A lifter's hand valve must not be moved by a sleeve or a passing sheet edge. Design the shield for its lever. Datum: the valve's axis at the panel's upper face.

- The valve's 30 mm neck comes up through the panel; two M5 screws, 28 mm either side of the axis, hold the valve from above
- Lever pivot: 12.5 mm up; the knob, 30 mm across, is centred 84 mm from the pivot
- The lever swings 20° each way, along the slope and at right angles to the line of screws
- Knocks come from the sides, square to the swing: 150 N at the shield's top edge
- Fingers must reach both sides of the knob, and its top must stay free
- 240 a year, two to a machine

Knocks come from two sides only, so the guard is a U with open ends. It is laser cut from 3 mm S235 and folded twice, on a box folder: the walls are taller than the base is wide, and at the second fold the first wall would run into a press brake's straight punch. The base has a 31 mm hole for the neck and shares the valve's own screws through 5.5 mm holes, so it needs no other fixing.

The walls rise 115 mm. The upright knob's top is at 111.5 mm, so a sheet edge that passes over the walls misses it by 3.5 mm; walls of 90 mm would leave 21.5 mm of the knob bare. Its top stays open from above. The guard is 92 mm wide outside, which leaves 28 mm for fingers on each side of the knob.

A 150 N knock bends the wall most just above its fold: 150 × 109 / 180 mm³ = 91 MPa, well under the 235 MPa yield. In 2 mm sheet it would be 150 × 111 / 80 mm³ = 208 MPa, too near it. The wall is 120 mm long there. Above 20 mm it tapers to 90 mm at the top, where bending is less, and its corners are rounded to 10 mm for the hand.

The swung knob sets the length at the top. At 20° its centre is 28.7 mm along and 91.4 mm up, and its far side is 43.7 mm along. At that height the wall reaches 48.7 mm from the middle, and so covers it. A wall that tapered to 36 mm would reach only 28.4 mm there and leave half the knob bare, and a glancing blow on its round side can work the valve.

The part in build123d (millimetres):

```python
"""Lever guard."""

from build123d import *

FOOTED = (Align.CENTER, Align.MIN)
CLEAR = {4: 4.5, 5: 5.5, 6: 6.6, 8: 9, 10: 11, 12: 13.5, 16: 17.5, 20: 22}
VALVE_SCREWS = (-28, 28)
VALVE_NECK = 30
GUARD_W, GUARD_L, GUARD_H, GUARD_T, GUARD_BEND, GUARD_SKIRT, GUARD_TOP, GUARD_CORNER = 92, 120, 115, 3, 3, 20, 90, 10  # the walls cover the knob from the side, upright and swung


def channel(plane, width, height, length, thickness, bend):
    """A bent U on that plane, its base on the plane's x axis, reaching length / 2 to each side."""
    with BuildSketch(plane) as section:
        RectangleRounded(width, 2 * height, bend + thickness, align=FOOTED)
        with Locations((0, thickness)):
            RectangleRounded(width - 2 * thickness, 2 * height, bend, align=FOOTED, mode=Mode.SUBTRACT)
        Rectangle(width, height, align=FOOTED, mode=Mode.INTERSECT)
    extrude(section.sketch, amount=length / 2, both=True)


with BuildPart() as guard:
    channel(Plane.XZ, GUARD_W, GUARD_H, GUARD_L, GUARD_T, GUARD_BEND)
    with BuildSketch(Plane.YZ) as side:
        Polygon((-GUARD_L / 2, 0), (GUARD_L / 2, 0), (GUARD_L / 2, GUARD_SKIRT), (GUARD_TOP / 2, GUARD_H), (-GUARD_TOP / 2, GUARD_H), (-GUARD_L / 2, GUARD_SKIRT), align=None)
        fillet(side.vertices().group_by(Axis.Y)[-1], GUARD_CORNER)
    extrude(amount=GUARD_W, both=True, mode=Mode.INTERSECT)
    with BuildSketch():
        Circle((VALVE_NECK + 1) / 2)
        with Locations(*[(x, 0) for x in VALVE_SCREWS]):
            Circle(CLEAR[5] / 2)
    extrude(amount=GUARD_T, mode=Mode.SUBTRACT)

result = guard.part
```
